In the emptying dock of a robot vacuum, a 900 W suction motor draws air through a round grille, 60 mm across, in the rear wall of the bag chamber, and this piece must keep dirt from the motor if a bag bursts. Eight ribs, 2.9 mm high, stand round the grille with their inner ends on a 64 mm circle, and the bag's wall lies 6.6 mm in front of the grille. The user reaches it from the front with the bag out and changes it without tools; we need 60,000 a year.

Only a burst bag loads this filter, so it should cost little and hardly throttle the air in normal use. Open-cell foam does that, and a plain disc can be cut from the roll on a steel-rule die.

The disc is 65 mm across. That is 1 mm more than the circle of the ribs, so they grip it by friction and no frame or clip is needed. It also covers the 60 mm grille with 2.5 mm to spare all round, so dirt has no open edge to slip past.

At 5 mm thick it stands 2.1 mm proud of the ribs, enough for fingertips to pull it out, and still leaves 1.6 mm to the bag.

CAD program (build123d, mm):

```python
"""Motor filter. Open-cell foam between the grille's ribs, which keeps dirt from the motor if a bag bursts"""

from build123d import *

DRAFT = 0.5


def discs(d, *points):
    with BuildSketch() as sketch:
        with Locations(*(points or [(0, 0)])):
            Circle(d / 2)
    return sketch.sketch


def edges_at(shape, z):
    return shape.edges().filter_by(lambda edge: all(abs((edge @ t).Z - z) < 1e-4 for t in (0, 0.5, 1)))


def prisms(outlines, z0, z1, draft=0, on=Plane.XY, root=0, tip=0):
    """Solids of the outlines from z0 to z1; they narrow on the way by the draft. root and tip: the radii of fillets round each end."""
    solids = []
    for face in [f for o in (outlines if isinstance(outlines, list) else [outlines]) for f in o.faces()]:
        solid = Solid.extrude(Pos(0, 0, z0) * face, (0, 0, z1 - z0))
        if draft:
            sides = [f for f in solid.faces() if abs(f.normal_at().Z) < 0.01]
            solid = solid.draft(sides, Plane((0, 0, z0), z_dir=(0, 0, z1 - z0)), draft)
        if tip:
            solid = solid.fillet(tip, edges_at(solid, z1))
        if root:
            around = solid.bounding_box()
            ground = Solid.extrude(Face.make_rect(2 * around.diagonal, 2 * around.diagonal, Plane((around.center().X, around.center().Y, z0))), (0, 0, z0 - z1))
            standing = solid + ground
            solid = (standing.fillet(root, edges_at(standing, z0) - ground.edges()) - ground).solid()
        solids.append(on * solid)
    return solids


def pad(outlines, z0, z1, draft=DRAFT, on=Plane.XY, **fillets):
    """Extrudes from the root at z0 to the free end at z1."""
    add(prisms(outlines, z0, z1, draft, on, **fillets))


def plate(outlines, z0, z1, on=Plane.XY):
    pad(outlines, z0, z1, 0, on)


shape = discs(65)
thick = 5

with BuildPart() as part:
    plate(shape, 0, thick)

result = part.part
```
